A gear reducer full of grease sits beside a dry toothed belt in a robot's wrist. Design the ring between them, which holds the shaft seal. Distances run outward along the reducer's axis. The reducer's fixed gear ring, 70 mm across, ends at 64 mm in a 70 mm bore of the housing, whose floor is at 68. Twelve M3 screws on a 62 mm circle, the first at 15°, clamp the gear ring from outside and may pass through your part. A thin cup of 50.8 mm flexes and turns inside, ending at 63.5. The input shaft has a ground neck of 35 mm and turns at up to 6,400 rpm. The seal is 35 × 45 × 5 mm. A belt pulley 49 mm wide begins at 72. Quantity: 1,500 a year.

Only 8 mm lies between gear ring and pulley, and a 5 mm seal must fit there. I turn the ring from 6061-T6 and anodise it; it carries no load beyond the screws' clamp.

Its flange is 4 mm thick, flush with the housing's floor, and 69.9 mm across, so the same bore that holds the gear ring centres the seal. Twelve holes of 3.4 mm let the gear ring's own screws hold it, and no others are needed. Grease could still creep round the flange and along the screws, so the flange's underside and rim are bedded in liquid sealant, and the screws go in with thread-locking compound.

The seal goes into a 45 mm bore from the grease side, against a lip 1 mm thick that keeps it from being pushed out toward the belt. The hub round it rises to 71.5 mm, half a millimetre short of the pulley. A recess of 51.8 mm, 1.5 mm deep, gives the flexing cup 2 mm of room.

The part in FreeCAD (millimetres):

```python
"""Twist shield."""

import math

import FreeCAD as App
import Part
from FreeCAD import Vector

CLEAR = {3: 3.4, 4: 4.5, 5: 5.5, 6: 6.6, 8: 9, 10: 11, 12: 13.5, 16: 18}


def polar(r, angle):
    return r * math.cos(math.radians(angle)), r * math.sin(math.radians(angle))


def spaced(count, first=0):
    return [first + 360 * k / count for k in range(count)]


EASY = 0.06
TWIST_CUP = {"outside": 70, "pitch": 50.8, "circle": 62, "screw": 3}
FORK_FLOOR = 68
CHEEK_PULLEY_AT = 72
SEAL_BACK, SEAL_LIP = CHEEK_PULLEY_AT - 1.5, 1  # the shaft seal is pressed in from the grease side, against a lip
CUP_TOP = 64
SPLINE_ANGLES = spaced(12, 15)
CAM_SEAL, SHIELD_T = (35, 45, 5), FORK_FLOOR - CUP_TOP  # the shaft seal on the input shaft's ground neck


def broken(profile, size=0.5):
    """A profile (r, z), given anticlockwise, with a lead-in chamfer on each square outside corner."""
    corners = [Vector(r, 0, z) for r, z in profile]
    points = []
    for before, here, after in zip(corners[-1:] + corners[:-1], corners, corners[1:] + corners[:1]):
        a, b = before - here, after - here
        if abs(a.dot(b)) < 1e-6 and a.cross(b).y > 0 and min(a.Length, b.Length) > 2.2 * size:
            points += [here + side.normalize() * size for side in (a, b)]
        else:
            points.append(here)
    return points


def turned(points):
    """A profile in the XZ plane revolved about z."""
    face = Part.Face(Part.makePolygon(points + points[:1]))
    return face.revolve(Vector(0, 0, 0), Vector(0, 0, 1), 360)


def seal_hub(seal, flange, mouth):
    """Part of a profile: from a flange's top over the hub and its lip, and down the seal's bore."""
    lip, r, top = seal[0] / 2 + 1.5, seal[1] / 2, SEAL_BACK + SEAL_LIP
    return [(r + 4, flange), (r + 4, top), (lip, top), (lip, SEAL_BACK), (r, SEAL_BACK), (r, mouth)]


def shield_profile(cup):
    """Centred in the housing's bore, over the fixed gear ring: it holds the shaft seal that keeps the reducer's grease off the belt."""
    room, rim, mouth = cup["pitch"] / 2 + 0.5, cup["outside"] / 2 - EASY, SEAL_BACK - CAM_SEAL[2]
    return broken([(room, CUP_TOP), (rim, CUP_TOP), (rim, FORK_FLOOR), *seal_hub(CAM_SEAL, FORK_FLOOR, mouth), (room, mouth)], 0.4)


def shield_holes(cup):
    r = CLEAR[cup["screw"]] / 2
    return [Part.makeCylinder(r, SHIELD_T, Vector(*polar(cup["circle"] / 2, angle), CUP_TOP)) for angle in SPLINE_ANGLES]


profile = shield_profile(TWIST_CUP)
cuts = shield_holes(TWIST_CUP)

result = turned(profile).cut(cuts)
Part.show(result)
```
